Each of a drone's four folding legs, a 10 mm tube with its foot 417 mm from the pivot, needs a joint piece that swings in a 9.05 mm wide fork on a 6 mm shoulder screw, with two bushes 8 mm outside whose 1 mm flanges lie against the fork. Disc springs on the screw draw the fork shut on them with 1.2 kN, which gives the joint 2 N m of friction. The leg works at 62° from straight down, where the joint must stop it against the frame's flat top, 6 mm above the pivot and solid from 16 mm inboard of it, and folds by hand through 66°. A landing may put the whole 68 N on one foot, outdoors in wet and grit; 600 are needed a year.

The leg's lever is long and the stop's is short. With 68 N at 417 x sin 62° = 368 mm, a heel bearing about 20 mm from the pivot sees 68 x 368 / 20 = 1,250 N. I choose 7075 and make the heel part of the 7 mm tongue, so on the ground weight presses it on the frame. In flight the tube and foot, some 40 g about 0.2 m out, would fold the leg with 0.08 N m; the fork's 2 N m of friction holds it, and no latch is needed.

The heel is nearly 7 mm deep at its root. With the load 6.5 mm out, bending gives roughly 150 MPa, well within the alloy.

Tongue and two flanges make 9 mm, which leaves 0.05 mm in the fork. The tube is bonded in a socket of 10.2 mm bore, 22 mm deep, whose outside tapers from 16 to 13 mm. In line with the leg, even the heel fits within 16 mm bar, so the piece is turned first and its tongue milled from both sides.

CAD program (FreeCAD, mm):

```python
"""Knuckle."""

import math
import FreeCAD as App
import Part
from FreeCAD import Vector

LEAD = 0.4  # lead-in chamfer
SLIM_CORNER_R = 2.1
FRAME_H = 12
LEG_ANGLE = 62
TONGUE_T = 7
TONGUE_R = 7
PIVOT_BUSH = (6, 8, 4, 12)
HEEL_L, HEEL_H, HEEL_NOTCH = 24, 5, 13.5
KNUCKLE_D, KNUCKLE_END_D, KNUCKLE_FROM, KNUCKLE_TO, KNUCKLE_BORE, KNUCKLE_DEPTH = 16, 13, 11, 40, 10.2, 22


def polar(r, angle):
    return r * math.cos(math.radians(angle)), r * math.sin(math.radians(angle))


def turned(points, angle):
    return [polar(math.hypot(x, y), math.degrees(math.atan2(y, x)) + angle) for x, y in points]


def outline(*corners):
    """A face in the XZ plane through corners (x, z); a third number rounds that corner, or chamfers it if negative."""
    points = [Vector(c[0], 0, c[1]) for c in corners]
    bends = []  # the points along each corner: one if sharp, two if chamfered, three if rounded
    for i, corner in enumerate(corners):
        p = points[i]
        size = corner[2] if len(corner) > 2 else 0
        u = (points[i - 1] - p).normalize()
        v = (points[(i + 1) % len(points)] - p).normalize()
        if size > 0:
            half = u.getAngle(v) / 2
            setback = size / math.tan(half)
            middle = p + (u + v).normalize() * (size / math.sin(half) - size)
            bends.append((p + u * setback, middle, p + v * setback))
        elif size < 0:
            bends.append((p - u * size, p - v * size))
        else:
            bends.append((p,))
    edges = []
    for i, bend in enumerate(bends):
        edges.append(Part.makeLine(bends[i - 1][-1], bend[0]))
        if len(bend) == 3:
            edges.append(Part.Arc(*bend).toShape())
        elif len(bend) == 2:
            edges.append(Part.makeLine(*bend))
    return Part.Face(Part.Wire(edges))


def tongue_outline():
    """The knuckle seen along its pivot, the leg hanging along -z: its heel lies flat on the frame when the leg is out."""
    heel = turned(((-HEEL_L, FRAME_H / 2 + HEEL_H), (-HEEL_L, FRAME_H / 2), (-HEEL_NOTCH, FRAME_H / 2)), -LEG_ANGLE)
    return outline(
        (-TONGUE_R, -KNUCKLE_FROM),
        (TONGUE_R, -KNUCKLE_FROM),
        (TONGUE_R, HEEL_NOTCH + 2, 6),
        (*heel[0], 2),
        heel[1],
        (*heel[2], SLIM_CORNER_R),
        (-TONGUE_R, TONGUE_R + 1.5, 3),
    )


def knuckle_profile():
    r, bore, floor = KNUCKLE_D / 2, KNUCKLE_BORE / 2, KNUCKLE_DEPTH - KNUCKLE_TO
    return (0, -KNUCKLE_FROM), (r, -KNUCKLE_FROM), (r, -KNUCKLE_FROM - 12), (KNUCKLE_END_D / 2, -KNUCKLE_TO), (bore, -KNUCKLE_TO, -LEAD), (bore, floor), (0, floor + 0.364 * bore)


tongue = tongue_outline().translated(Vector(0, -TONGUE_T / 2, 0)).extrude(Vector(0, TONGUE_T, 0))
tongue = tongue.cut(Part.makeCylinder(PIVOT_BUSH[1] / 2, TONGUE_T + 2, Vector(0, -TONGUE_T / 2 - 1, 0), Vector(0, 1, 0)))
barrel = outline(*knuckle_profile()).revolve(Vector(0, 0, 0), Vector(0, 0, 1), 360)
knuckle = tongue.fuse(barrel).removeSplitter()

result = knuckle
Part.show(result)
```
